A hollow needle pierces a copper tube, and your seal keeps the gas in. It sits round the needle and is pressed against the tube. Heights are from the floor of the socket it stands in.

The needle has a neck 4 mm across up to 1.1 mm, then a barb 4.8 mm across that tapers to the 2.4 mm needle at 2.6 mm. The point is at 9.6 mm. The socket is 7.6 mm across up to 1.1 mm, then 10.2 mm across up to its rim at 3.6 mm.

When the tool locks, the tube's surface stops 6.7 mm above the floor. Tubes are 6.35 to 22.2 mm across. The seal must touch the tube before the point does, hold 30 bar of refrigerant with oil in it, and stay on the needle when the tube is pulled away. The bench must be able to replace it by hand. First fit takes 20,000 a year.

Height comes first. At 10 mm the face stands 0.4 mm above the point, and locking at 6.7 mm squeezes the rubber by a third.

The material is chloroprene of 80 Shore A, compression moulded, since it stands refrigerant and oil. Above the socket the outside tapers from 10 to 9 mm, which serves as draft. The widest ring, at the socket's rim, is the parting line.

Squeezed rubber needs somewhere to go, so below that ring the seal draws in to 8 mm and leaves a free space in the socket. The foot also seals the back. Its wall is 2.25 mm, pressed into the 1.8 mm between neck and socket, a squeeze of a fifth.

Inside, a lip of 3.5 mm bore snaps under the 4.8 mm barb and holds the seal on. It stretches off again by hand. Above the barb the bore closes to 2.5 mm, which passes the needle without dragging on the point.

The part in OpenSCAD (millimetres):

```openscad
// Tube seal.

$fn = 96;

BODY_FRONT = 8.8;
SEAL_D = 10;  // 80 Shore A; a face seal, which the locked jaws shorten by 3.3 against the tube
SEAL_TIP_D = 9;
SEAL_FACE = 15.2;
SOCKET_L = 3.6;
SEAL_FOOT_D = 8;
FOOT_SEAT_D = 7.6;
SOCKET_FLOOR = BODY_FRONT - SOCKET_L;
SEAL_L = SEAL_FACE - SOCKET_FLOOR;
NEEDLE_D = 2.4;
NECK_D = 4;
NECK_L = 1.1;
BARB_D = 4.8;
SEAL_FIT = 0.5;
TIP_FILLET = 0.6;

// A round body about z from [diameter, z] corners.
module revolved(profile) {
    rotate_extrude()
        polygon([for (p = profile) [p[0] / 2, p[1]]]);
}

SEAL_INSIDE = [
    [NEEDLE_D + 0.1, SEAL_L],
    [NEEDLE_D + 0.1, SOCKET_L],
    [BARB_D, NECK_L + 1],
    [BARB_D, NECK_L],
    [NECK_D - SEAL_FIT, NECK_L],
    [NECK_D - SEAL_FIT, 0.4],
    [NECK_D + SEAL_FIT, 0]
];

// The rounded outer edge of the tip, tangent to the tapered side and the face.
taper = atan((SEAL_D - SEAL_TIP_D) / 2 / (SEAL_L - SOCKET_L));
fillet_x = SEAL_TIP_D / 2 - TIP_FILLET * (1 - sin(taper)) / cos(taper);
fillet_steps = 24;
SEAL_TIP = [
    for (i = [0 : fillet_steps])
        let (a = taper + (90 - taper) * i / fillet_steps)
            [2 * (fillet_x + TIP_FILLET * cos(a)), SEAL_L - TIP_FILLET + TIP_FILLET * sin(a)]
];

module seal() {
    revolved(concat(
        [
            [FOOT_SEAT_D - 0.4, 0],
            [SEAL_FOOT_D, 0.4],
            [SEAL_FOOT_D, SOCKET_L - 1],
            [SEAL_D, SOCKET_L]
        ],
        SEAL_TIP,
        SEAL_INSIDE
    ));
}

seal();
```
